Eight rods of a small foosball table slide and turn through its two side panels. This part carries a rod where it passes through a panel.

Distances run outward from the panel's inner face.

- Panel: 9 ±0.2 mm board with a 12 mm hole.
- Rod: polished steel, 7.94 mm in diameter. It must turn and slide without oil.
- Outside, a separate ring lies on the panel. Its bore is 11.1 mm for the first 1 mm, then opens to 12.15 mm up to its outer face, 2.5 mm off the panel. The part must hold this ring on without tools or glue.
- A rubber bumper, 15 mm in diameter, strikes the part from inside with up to 90 N.
- The part is fitted before the rod.
- Indoor use; 320,000 a year.

The part must be a bearing, a stop and a fastener at once, so I mould it in PA6, which runs dry on steel and can flex. The bore is 8.3 mm at the inner end, 0.36 mm over the rod, and opens outward with draft.

A 16.5 mm flange takes the bumper. It bears on about 100 mm² of board, so 90 N gives 0.9 MPa.

The 11.85 mm sleeve ends in four barbed fingers, parted by 1.2 mm slits. The barbs catch 10.4 mm from the flange. The thickest board and the ring's land need 10.2 mm, so they still snap home. Each barb overlaps the land by 0.375 mm. Bending a finger that far over 7.9 mm strains it by about 2.4 %, which nylon stands. Once the rod is in, only about 0.3 mm is left round it, so the barbs cannot all spring free.

A side core forms the bore and slits.

CAD program (OpenSCAD, mm):

```openscad
// Bushing. Goes through the panel from the field's side and carries the rod. Four barbed fingers snap into the collar.

$fn = 96;

PLAY = 0.3;  // of moulded seats
DRAFT = 0.01;
PANEL = 9;
BUSH_FLANGE = 16.5;
FLANGE_T = 2.5;
BUSH_SLEEVE = 11.85;
BUSH_NECK = 10.9;
BUSH_BORE = 8.3;
COLLAR_LAND = 1;
SLIT_W = 1.2;
SLIT_ROOT = 2.5;
SLIT_TAPER = 1;  // degrees a side, wider towards the tip
SNAP_PLAY = 0.4;  // under the bushing's barbs, so that they catch on a thick board too

s = BUSH_SLEEVE / 2;
neck = BUSH_NECK / 2;
r = BUSH_BORE / 2;
step = PANEL - PLAY;
catch = PANEL + COLLAR_LAND + SNAP_PLAY;
tip = PANEL + FLANGE_T;

// A solid of revolution about Z from (radius, z) corners.
module turned(profile) {
    rotate_extrude() polygon(profile);
}

// A sleeve that stands on z = 0, over a flange with a broken rim. Its profile runs from the flange's root round to the flange's face.
module flanged(profile) {
    f = BUSH_FLANGE / 2;
    turned(concat([[f - 0.8, -FLANGE_T], [f, 0.8 - FLANGE_T], [f, 0]], profile));
}

module bushing_slits() {
    height = 2 * PANEL;
    top_w = SLIT_W + 2 * height * tan(SLIT_TAPER);
    translate([0, 0, SLIT_ROOT])
        for (angle = [0, 90])
            rotate(angle)
                linear_extrude(height = height, scale = [1, top_w / SLIT_W])
                    square([BUSH_FLANGE, SLIT_W], center = true);
}

module bushing() {
    difference() {
        flanged([
            [s, 0], [s, step], [neck, step], [neck, catch], [s, catch], [s, catch + 0.3], [neck - 0.1, tip],
            [r + DRAFT * (tip + FLANGE_T), tip], [r, -FLANGE_T]
        ]);
        bushing_slits();
    }
}

bushing();
```
